A drone's tilting camera sits in a pod that is split in two on its tilt axis. Design the rear half.

Datum: the tilt axis x, with the split plane through it; depth counts rearward, y is up when the camera looks level.

- Front half: outline 22 x 19.4 mm, corners of 4.6 mm radius. Its bosses have 1.1 mm holes, 4.6 mm deep, at (5.8, 6) and (-5.8, -6).
- A gear motor, 6 mm in diameter, lies on the axis from x -7.5 to 11.3, glued into the front half.
- Both ends turn in bores of 8.8 mm, which begin at x ±11.4 and are 5 mm deep.
- Eight 0.5 mm wires leave through the end at -x.
- Tilt: 90 degrees, from level to straight down. The bore at +x is open over its upper rear quarter, from 0.82 mm below and ahead of the axis out to 6.3 mm, so that the pod can stop on the opening's edges.
- The motor stalls at 18 mN m against these stops.
- The drone's underside is 12.3 mm above the axis.
- 60,000 a year.

The corner that swings up under the drone sets the outer shape. This half is 9.5 mm deep, and a sharp rear edge would reach about 13.5 mm from the axis and hit the underside at 12.3. A radius of 3.6 mm round the edge brings it down to about 12.0.

It is injection moulded in ABS, with 1.1 mm walls. Half of each trunnion, 8.4 mm in diameter, is moulded on. Their hollow of 6.15 mm continues through the pod as the motor's cradle, and at the right it is the way out for the wires.

On the left trunnion a lug, 1.6 mm wide, stands out 1.4 mm and meets the quarter opening's edge at both ends of the tilt. At stall it takes about 18/4.9 = 3.7 N.

Two screws go in from behind, their heads sunk deep so that only a 1.1 mm land lies under them. The corners round these bores are left solid, and may show sink marks.

CAD program (CadQuery, mm):

```python
"""Camera back. z points forward to the lens, so depth is -z; +x is the left."""

import math
import cadquery as cq

THIN = 1.1
DRAFT = 0.7
SMALL_CLEAR_D = 1.6
SMALL_HEAD_BORE = 3.1
SEAT_PLAY = 0.15
CAMERA_SIZE = (22, 19.4)
CAMERA_BACK = 9.5
TRUNNION_D = 8.4
TRUNNION_END = 13.4
GEAR_MOTOR_D = 6
TILT_LUG = (1.6, 5.6)


def tan(degrees):
    return math.tan(math.radians(degrees))


def rib(x0, x1, y0, y1, root, tip, draft=DRAFT):
    """A drafted block along z: the outline holds at its tip and grows toward its root."""
    grow = 2 * abs(tip - root) * tan(draft)
    return (
        cq.Workplane("XY", origin=((x0 + x1) / 2, (y0 + y1) / 2, root))
        .rect(x1 - x0 + grow, y1 - y0 + grow)
        .workplane(offset=tip - root)
        .rect(x1 - x0, y1 - y0)
        .loft(ruled=True)
    )


def tub(size, floor, corner, edge, draft=1):
    """A drafted body with rounded corners, size at its rim and a rounded edge round its floor."""
    profile = cq.Sketch().rect(*size).vertices().fillet(corner)
    return (
        cq.Workplane("XY")
        .placeSketch(profile)
        .extrude(floor, taper=draft)
        .faces("<Z")
        .edges()
        .fillet(edge)
    )


CAMERA_SCREWS = [(5.8, 6), (-5.8, -6)]


def boss_outline(z, grow=0, size=10, blend=2.2):
    """The screw boss at height z, with its inner corner rounded off; it runs out through the walls."""
    x, y = (c + 2.5 - size / 2 - grow for c in CAMERA_SCREWS[0])
    side = size + 2 * grow
    return (
        cq.Workplane("XY", origin=(0, 0, z))
        .moveTo(x + side, y)
        .lineTo(x + blend, y)
        .bezier([(x, y), (x, y + blend)], includeCurrent=True)
        .lineTo(x, y + side)
        .lineTo(x + side, y + side)
        .close()
        .val()
    )


# outer skin with the trunnions
trunnion_r = TRUNNION_D / 2
trunnions = (
    cq.Workplane("YZ", origin=(-TRUNNION_END, 0, 0))
    .moveTo(-trunnion_r, 0)
    .threePointArc((0, -trunnion_r), (trunnion_r, 0))
    .close()
    .extrude(2 * TRUNNION_END)
)
back = tub(CAMERA_SIZE, -CAMERA_BACK, 4.6, 3.6).union(trunnions)

# cavity, less the cradle and the screw bosses
root = -CAMERA_BACK - 1
boss = cq.Workplane(
    obj=cq.Solid.makeLoft([boss_outline(root, -root * tan(DRAFT)), boss_outline(0)], True)
)
cavity = (
    tub([s - 2 * THIN for s in CAMERA_SIZE], THIN - CAMERA_BACK, 4.6 - THIN, 3.6 - THIN)
    .cut(rib(6.2, 7.2, -4, 5.6, -CAMERA_BACK, 0))
    .cut(boss)
    .cut(boss.rotate((0, 0, 0), (0, 0, 1), 180))
)
back = back.cut(cavity)

# seat for the gear motor, through both trunnions
back = back.cut(
    cq.Workplane("YZ", origin=(-20, 0, 0)).circle((GEAR_MOTOR_D + SEAT_PLAY) / 2).extrude(40)
)

width, reach = TILT_LUG  # on the left trunnion; it ends the tilt both ways
back = back.union(
    rib(CAMERA_SIZE[0] / 2 - 0.8, TRUNNION_END - 0.1, -width / 2, width / 2, 0.6 - TRUNNION_D / 2, -reach)
)

# drafted counterbores and clearance holes for the screws
bore_depth = -THIN - root
counterbores = (
    cq.Workplane("XY", origin=(0, 0, root))
    .pushPoints(CAMERA_SCREWS)
    .circle((SMALL_HEAD_BORE - 0.1) / 2 + bore_depth * tan(DRAFT))
    .extrude(bore_depth, taper=DRAFT)
)
clearances = (
    cq.Workplane("XY").pushPoints(CAMERA_SCREWS).circle(SMALL_CLEAR_D / 2).extrude(-2)
)

result = back.cut(counterbores).cut(clearances)
```
